Please design the lining of the clip that holds a folded drone arm on the road. It must grip the arm's carbon tube without marking it, and let go to a firm pull.

Take the centre of the clip's jaw as datum. The jaw is a U: a half circle of 28.4 mm radius, then straight sides 56.8 mm apart that end at the mouth, 21 mm out on one side and 29 mm on the other. It is 20 mm wide, and its walls flare by 8° to either side of the middle plane.

The tube is 50 mm in diameter and centred on the datum. It slants by 16° across the jaw, so it measures 52 mm between the straight sides. It enters and leaves through the mouth. The release should come at about 290 N at the clip, which is 50 N at the arm's tip.

Sun, dust and crop chemicals reach it. Yearly need: 4,000.

The tube has to spring past something soft, thousands of times, in sun and chemicals. EPDM of 80 Shore A suits that as long as the chemicals are water-based. It is compression moulded in a simple two-part tool and glued into the jaw.

The outside copies the jaw, including its 8° flare both ways, so the liner has a waist and can't creep out sideways. It is 14 mm wide. The bed has a 25 mm radius, which leaves 3.4 mm of rubber in the middle. It opens by 16° to each side, because the tube lies at that slant and would otherwise bear on the edges alone.

A rounded bead on each side of the mouth, 14 mm out from the centre, narrows it to about 47 mm. The tube is 52 mm across there, so each bead gives by about 2.5 mm. Beyond the beads the lips flare to lead the tube in. The release force depends on the rubber and must be tested.

The model, in CadQuery:

```python
"""Clip liner. 80 Shore A. It grips the tube, which snaps in past a bead on each side; about 50 N at the arm's tip frees it."""

import cadquery as cq

DRAFT = 1
JAW_R = 28.4
LINER_R = 25
LINER_W = 14
LINER_END = 21
JAW_FLARE = 8
LINER_FLARE = 16
SNAP_X, SNAP_GAP = 14, 46.6  # the beads in the liner's mouth; the slanting tube is 52 across there


def crowned(profile, half, draft):
    """Drafted both ways from a parting in the XY plane."""
    return profile.extrude(half, taper=draft).mirror("XY", union=True)


def jaw_room(reach, half):
    mouth = (
        cq.Workplane("XY")
        .moveTo(0, -JAW_R)
        .lineTo(40, -JAW_R)
        .lineTo(40, JAW_R)
        .lineTo(0, JAW_R)
        .threePointArc((-JAW_R, 0), (0, -JAW_R))
        .close()
    )
    block = cq.Workplane("XY").polyline([(-50, -50), (reach, -50), (reach, 50), (-50, 50)]).close()
    return crowned(mouth, half, -JAW_FLARE).intersect(crowned(block, half, DRAFT))


snap_y = SNAP_GAP / 2 - 0.3
outline = (
    cq.Workplane("XY")
    .moveTo(0, -LINER_R)
    .lineTo(SNAP_X - 7, -LINER_R)
    .lineTo(SNAP_X, -snap_y)
    .lineTo(LINER_END + 2, -LINER_R - 1.5)
    .lineTo(LINER_END + 2, LINER_R + 1.5)
    .lineTo(SNAP_X, snap_y)
    .lineTo(SNAP_X - 7, LINER_R)
    .lineTo(0, LINER_R)
    .threePointArc((-LINER_R, 0), (0, -LINER_R))
    .close()
)
bed = cq.Face.makeFromWires(outline.val())
for x, r in ((SNAP_X - 7, 10), (SNAP_X, 8)):
    bed = bed.fillet2D(r, [v for v in bed.Vertices() if abs(v.X - x) < 0.01])

liner = jaw_room(LINER_END, LINER_W / 2).cut(
    crowned(cq.Workplane(obj=bed.outerWire()).toPending(), LINER_W / 2, -LINER_FLARE)
)

result = liner
```
